We need the vertical spindle of a turbomolecular pump, 300 a year. It runs at 24,000 rpm in bearings held by rubber, and its tilting critical speed must stay under 19,000 rpm. It also lifts the bearing oil.

Heights are in mm from its foot:
- 0 to 15: pickup nut, M12 x 1 left-hand, which brings oil to the axis and clamps the lower bearing
- 15 to 24: lower bearing, bore 15
- 117 to 169: motor cage, bore 24, pressed on from below
- 186 to 191: oil slinger, bore 22, pressed on from above
- 191 to 203: upper bearing, bore 20
- 208.5 to 219: thrower and shim, bore 16, needing a shoulder below
- 219 to 245: rotor hub, bore 16, shrunk on with 0.05 mm
- from 245: M12 nut, 13.8 high

Oil must leave between the upper bearing and the thrower. Someone must be able to hold the top end with a spanner. Drive torque is up to 0.5 N·m.

The seats fix most diameters; the lower span, the oil way and the ends are mine. I turn the shaft from tempered 42CrMo4 bar and grind the seats, because presses of 0.01 to 0.05 mm need true rounds.

Between lower bearing and cage the shaft is only 17 mm thick. That limber span keeps the tilting critical speed down, and the cage slides over it. A 26 mm collar stops the cage from below and the slinger from above.

An 8 mm bore runs 207 mm up from the foot. Spin holds the oil against its wall, and two opposite 2 mm holes let it out at 205.5 mm, 2.5 mm above the bearing. Being opposite, they keep the balance.

A 60 degree cone at the foot is the grinding centre; it is wider than the bore, so it outlasts the drilling. The top ends in a 9 mm tip with flats 7 mm apart. Overall length is 280 mm.

The model, in FreeCAD:

```python
"""Shaft. Oil climbs its bore and leaves by two jets over the upper bearing"""

import FreeCAD as App
import Part
from FreeCAD import Vector
from math import radians, tan

PRESS = 0.04
LOW_BEARING_BORE, LOW_BEARING_WIDTH = 15, 9  # 6002
TOP_BEARING_BORE, TOP_BEARING_WIDTH = 20, 12  # 6004
JOURNAL_OVER = 0.01
Z_LOW_BEARING = 64
Z_MOTOR = 172
Z_SLINGER = 235
Z_TOP_BEARING = 240
Z_JET = 254.5
Z_THROWER = 257.5
Z_NUT = 294
MOTOR_L = 40
CAGE_BORE = 24
CAGE_END = 6
Z_SHAFT, SHAFT_L, SHAFT_D, COLLAR_D, SHAFT_NECK, TIP_D, TIP_L, TIP_AF = 49, 280, 17, 26, 19, 9, 6, 7
SHAFT_THREAD, FOOT_RELIEF, NUT_RELIEF, OIL_BORE, OIL_BORE_L, OIL_JET, FOOT_CENTRE = 12, 10.4, 9.4, 8, 207, 2, 8
SLINGER_BORE = 22
HUB_BORE = 16
HUB_TIGHT = 0.05
LOW_JOURNAL, TOP_JOURNAL = LOW_BEARING_BORE + JOURNAL_OVER, TOP_BEARING_BORE + JOURNAL_OVER
CAGE_SEAT, SLINGER_SEAT, HUB_SEAT = CAGE_BORE + PRESS, SLINGER_BORE + PRESS, HUB_BORE + HUB_TIGHT


def half_section(*corners):
    """A face to revolve, from (diameter, height) corners."""
    points = [Vector(d / 2, 0, z) for d, z in corners]
    return Part.Face(Part.makePolygon(points + points[:1]))


def shaft_steps():
    """Diameter, start and length of each step from the foot up. The slim lower span keeps the tilting critical under 19,000 rpm"""
    ends = [(0, Z_SHAFT), (SHAFT_THREAD, Z_LOW_BEARING - 1.5), (FOOT_RELIEF, Z_LOW_BEARING + 0.5), (LOW_JOURNAL, Z_LOW_BEARING + LOW_BEARING_WIDTH),
            (SHAFT_D, Z_MOTOR - CAGE_END), (CAGE_SEAT, Z_MOTOR + MOTOR_L + CAGE_END), (COLLAR_D, Z_SLINGER), (SLINGER_SEAT, Z_TOP_BEARING - 0.5),
            (TOP_JOURNAL, Z_TOP_BEARING + TOP_BEARING_WIDTH), (SHAFT_NECK, Z_THROWER), (HUB_SEAT, Z_NUT - 3), (NUT_RELIEF, Z_NUT + 1),
            (SHAFT_THREAD, Z_SHAFT + SHAFT_L - TIP_L), (TIP_D, Z_SHAFT + SHAFT_L)]
    return [(d, start - Z_SHAFT, end - start) for (_, start), (d, end) in zip(ends, ends[1:])]


starts, ends = {d: z for d, z, _ in shaft_steps()}, {d: z + length for d, z, length in shaft_steps()}

# chamfer of each rim, by (diameter, height)
chamfers = {(d, starts[d]): 0.4 for d in (LOW_JOURNAL, CAGE_SEAT)}
chamfers.update({(d, ends[d]): 0.4 for d in (SLINGER_SEAT, HUB_SEAT, TIP_D)})
chamfers[(TOP_JOURNAL, ends[TOP_JOURNAL])] = 0.2
chamfers.update({(SHAFT_THREAD, 0): 0.8, (SHAFT_THREAD, SHAFT_L - TIP_L): 0.8})

corners = [(0, 0)]
for d, z, length in shaft_steps():
    for height, inward in ((z, 1), (z + length, -1)):
        c = chamfers.get((d, height), 0)
        if c:
            rim = [(d - 2 * c, height), (d, height + inward * c)]
            corners += rim[::inward]
        else:
            corners.append((d, height))
corners.append((0, SHAFT_L))
shaft = half_section(*corners).revolve(Vector(0, 0, 0), Vector(0, 0, 1), 360)

shaft = shaft.cut(Part.makeCylinder(OIL_BORE / 2, OIL_BORE_L))
shaft = shaft.cut(Part.makeCone(FOOT_CENTRE * tan(radians(30)), 0, FOOT_CENTRE))  # it is ground on this centre
# the two jets, in one line across the bore
shaft = shaft.cut(Part.makeCylinder(OIL_JET / 2, COLLAR_D, Vector(-COLLAR_D / 2, 0, Z_JET - Z_SHAFT), Vector(1, 0, 0)))
for x in (TIP_AF / 2, -TIP_AF / 2 - 2):
    shaft = shaft.cut(Part.makeBox(2, TIP_D, TIP_L - 1, Vector(x, -TIP_D / 2, SHAFT_L - TIP_L + 1)))  # a spanner holds it here

result = shaft
Part.show(result)
```
